Top cover of a wheeled laser cabinet that stands beside a welding arm. Operators put a monitor, a tablet and a pendant on it, about 2 kg together.

- It stands on two rails of 1.5 mm sheet, with outsides 410 mm apart and upper edges 720 mm above the floor.
- Front: it ends under a console plate that rises backward at 39° from height 664 at the cabinet's front.
- Rear: a flat panel at 745 mm.
- Right side: a divisible M25 gland with a 32 mm head, its centre 640 mm back and 735 mm up. It needs a flat seat.
- Flat top of at least 300 × 500 mm. Nothing above 850 mm.
- Cables hang over the long edges and must not chafe.
- Welded in place. 300 a year.

Cables lie over the long edges, so those edges are large curves, not brake bends. I roll a laser-cut sheet of 1.5 mm DC01 to a 34 mm outside radius along both sides. It is welded to the rails and powder coated.

The top lies at 786 mm. Between the curves it is flat over 342 mm, and behind the console over some 594 mm, enough for the three units. Each side wall is 66 mm high. The curve takes the upper 34, which leaves a flat strip of 32 mm for the gland's head; the head laps the flush rail below by 1 mm, so the weld there is dressed flat. The gland's hole is 25.3 mm.

The front is cut along the console's slope, so the plate lies on the lid's edge all the way round and can be welded there. The curves also stiffen the thin top against a leaning hand.

The part in build123d (millimetres):

```python
"""Lid."""

from types import SimpleNamespace as Sizes
from build123d import *

def on_side(x, y, z):
    return Pos(x, y, z) * Rot(0, 90, 0)


CABINET = Sizes(wide=410, long=745, floor=80, door_top=662, seam=720, top=786, t=1.5, lid_r=34, slope=39, skirt=135)
CONDUIT_GLAND = Sizes(y=640, z=735, d=25, lanes=6)  # five lines pass it, on that radius
CONSOLE = Pos(0, 0, CABINET.door_top + 2) * Rot(CABINET.slope, 0, 0)  # its underside, with y up the slope
SIDE_X = CABINET.wide / 2

c = CABINET
with BuildLine(Plane.XZ.offset(-c.long)) as section:
    FilletPolyline((SIDE_X, c.seam), (SIDE_X, c.top), (-SIDE_X, c.top), (-SIDE_X, c.seam), radius=c.lid_r)
skin = [Face.extrude(e, (0, -c.long, 0)).split(Plane(CONSOLE), keep=Keep.BOTTOM) for e in section.edges()]
with BuildPart() as lid:
    for face in skin:
        outward = face.normal_at().dot(face.center() - Vector(0, face.center().Y, c.floor)) > 0
        add(Solid.thicken(face, -c.t if outward else c.t))
    with Locations(on_side(SIDE_X, CONDUIT_GLAND.y, CONDUIT_GLAND.z)):
        Hole(CONDUIT_GLAND.d / 2 + 0.15, c.t)

result = lid.part
```
